Cables for later joints run through the middle of our robot joint, inside a motor shaft that turns at 3,025 rpm. This tube keeps them apart and turns with the output, at up to 25 rpm. Clear bore: at least 16 mm.

z is in mm from the mounting face, rearward positive.
- Output flange: bore 24 from z -77 to -70. Six M3 screws on a 34 circle come from the front and reach z -65. Grease lies behind; a 40 x 1.5 O-ring must seal the joint at z -70.
- Seal running ring: bore 23, z -61 to -49, slid on from the rear.
- Motor shaft: bore 34, narrowing to 24 between z -13 and -8, ending at z 62.6.
- Encoder hub: bore 21.5, z 63.5 to 75, adjustable by 0.5 either way, locked by two set screws at z 72, at 0° and 90°.
- Tail bearing: 20 x 32 x 7 from z 78.

Make 400 a year.

Everything but the flange joint slides on from the rear, so the outside steps down that way: 23.04, 22.5, 21.49 and 19.99. The bore is 18 throughout. That leaves a wall of 2.25 inside the motor shaft, with 0.75 of air round it, and 1.0 at the tail bearing.

The front flange is 46 x 9. Its M3 threads are 6 deep and blind, with 1.5 of metal behind the drill, so grease can't creep out along a screw. The O-ring groove lies outside the screw circle.

The running ring is pressed on with 0.04 of interference. The hub's seat has 0.01 of play, so the hub slides without wobble. Two flats 0.4 deep take the set screws; their burrs stay below the seat and the hub comes off again.

The tube is 6061-T6, drilled from the front, then turned on a tailstock because it is slender, and black anodised.

The model, in FreeCAD:

```python
"""Wire tube."""

import FreeCAD as App
import Part
from FreeCAD import Vector
import math

BORE_D = 18
PILOT_Z = -77
CLOSE = 0.01  # off the shaft: the seats of the encoder hub, H6/h5, and of the tail bearing
COVER_SLIP = 0.08  # off the front spigot: its play in the output flange's bore
LEAD_IN = 0.3
PITCH = {2: 0.4, 2.5: 0.45, 3: 0.5, 4: 0.7, 5: 0.8}
TUBE_BOLTS = (34, 6, 0)
TAIL_BEARING = (20, 32, 7)  # 6804
CORD = 1.5
TUBE_ORING = 40
ORING_GROOVE_W, ORING_GROOVE_DEPTH = 2.1, 1.15
OUTPUT_HUB_Z, OUTPUT_HUB_END_Z, OUTPUT_HUB_BORE, OUTPUT_HUB_NECK, HUB_TRAVEL = 63.5, 75, 21.5, 27, 0.5
SET_SCREWS = (OUTPUT_HUB_NECK, 2, 0, 90)
SET_SCREW_Z = 72
TUBE_FLAT, TUBE_FLAT_Z = OUTPUT_HUB_BORE / 2 - 0.4, SET_SCREW_Z - 2.5
OUTPUT_WEB_Z = -70
TUBE_D, TUBE_SPIGOT_D, TUBE_FLANGE_D, TUBE_FLANGE_T = 22.5, 24, 46, 9
TUBE_THREAD = 6  # the screw holes are blind, since grease lies behind the flange
WEAR_RING_Z, WEAR_RING_END_Z, WEAR_RING_BORE, WEAR_RING_TIGHT = OUTPUT_WEB_Z + TUBE_FLANGE_T, -49, 23, 0.04
TUBE_STEP_Z = OUTPUT_HUB_END_Z + HUB_TRAVEL
COVER_FLOOR_Z = 78
TAIL_BEARING_Z = COVER_FLOOR_Z
TUBE_END_Z = TAIL_BEARING_Z + TAIL_BEARING[2]
WIRE_TUBE = (
    [(TUBE_SPIGOT_D - COVER_SLIP, PILOT_Z, LEAD_IN), (TUBE_SPIGOT_D - COVER_SLIP, OUTPUT_WEB_Z), (TUBE_FLANGE_D, OUTPUT_WEB_Z, LEAD_IN), (TUBE_FLANGE_D, WEAR_RING_Z, LEAD_IN),
     (WEAR_RING_BORE + WEAR_RING_TIGHT, WEAR_RING_Z), (WEAR_RING_BORE + WEAR_RING_TIGHT, WEAR_RING_END_Z), (TUBE_D, WEAR_RING_END_Z + 1), (TUBE_D, OUTPUT_HUB_Z - HUB_TRAVEL),
     (OUTPUT_HUB_BORE - CLOSE, OUTPUT_HUB_Z - HUB_TRAVEL), (OUTPUT_HUB_BORE - CLOSE, TUBE_STEP_Z, LEAD_IN), (TAIL_BEARING[0] - CLOSE, TUBE_STEP_Z), (TAIL_BEARING[0] - CLOSE, TUBE_END_Z, LEAD_IN)],
    [(BORE_D, PILOT_Z, 1), (BORE_D, TUBE_END_Z, LEAD_IN)])


def angles(circle):
    _, count, first, *step = circle
    return [first + k * (step[0] if step else 360 / count) for k in range(count)]


def on(circle, z, facing=1):
    """The places of a hole circle on a face at z that looks rearward (1) or forward (-1)."""
    seat = App.Placement(Vector(circle[0] / 2, 0, z), App.Rotation(Vector(1, 0, 0), 0 if facing > 0 else 180))
    return [App.Placement(Vector(), App.Rotation(Vector(0, 0, 1), angle)) * seat for angle in angles(circle)]


def contour(section):
    """The closed contour of a turned section, with its chamfers worked in."""
    outer, inner = section
    loop, points = [*outer, *inner[::-1]], []
    for k, (d, z, *edge) in enumerate(loop):
        if edge:
            for next_d, next_z, *_ in (loop[k - 1], loop[(k + 1) % len(loop)]):
                share = edge[0] / math.dist((d / 2, z), (next_d / 2, next_z))
                points.append((d + (next_d - d) * share, z + (next_z - z) * share))
        else:
            points.append((d, z))
    return points


def turned(section):
    points = [Vector(d / 2, 0, z) for d, z in contour(section)]
    face = Part.Face(Part.makePolygon(points + points[:1]))
    return face.revolve(Vector(0, 0, 0), Vector(0, 0, 1), 360)


def oring_groove(bore, z):
    middle = bore + CORD
    outside = Part.makeCylinder((middle + ORING_GROOVE_W) / 2, ORING_GROOVE_DEPTH, Vector(0, 0, z))
    return outside.cut(Part.makeCylinder((middle - ORING_GROOVE_W) / 2, ORING_GROOVE_DEPTH, Vector(0, 0, z)))


def tap_drill_depth(m, thread):
    return thread + 3 * PITCH[m]


def tapped_hole(m, thread):
    """A chamfered blind thread that runs out in its tap drill."""
    core, floor = m - PITCH[m], tap_drill_depth(m, thread)
    wall = [(core, -floor), (core, -thread), (m, -thread)]
    return turned(([*wall, (m, -LEAD_IN), (m + 4 * LEAD_IN, LEAD_IN)], [(0, -floor), (0, LEAD_IN)]))


def flats(distance, circle, z, length):
    """What lies beyond a flat at each angle of a hole circle."""
    block = Part.makeBox(distance / 2, distance, length, Vector(0, -distance / 2, 0))
    return [block.transformed(place.toMatrix()) for place in on((2 * distance, *circle[1:]), z)]


tube = turned(WIRE_TUBE)
for flat in flats(TUBE_FLAT, SET_SCREWS, TUBE_FLAT_Z, TUBE_STEP_Z - TUBE_FLAT_Z):
    tube = tube.cut(flat)
tube = tube.cut(oring_groove(TUBE_ORING, OUTPUT_WEB_Z))
hole = tapped_hole(3, TUBE_THREAD)
for place in on(TUBE_BOLTS, OUTPUT_WEB_Z, -1):
    tube = tube.cut(hole.transformed(place.toMatrix()))

result = tube
Part.show(result)
```
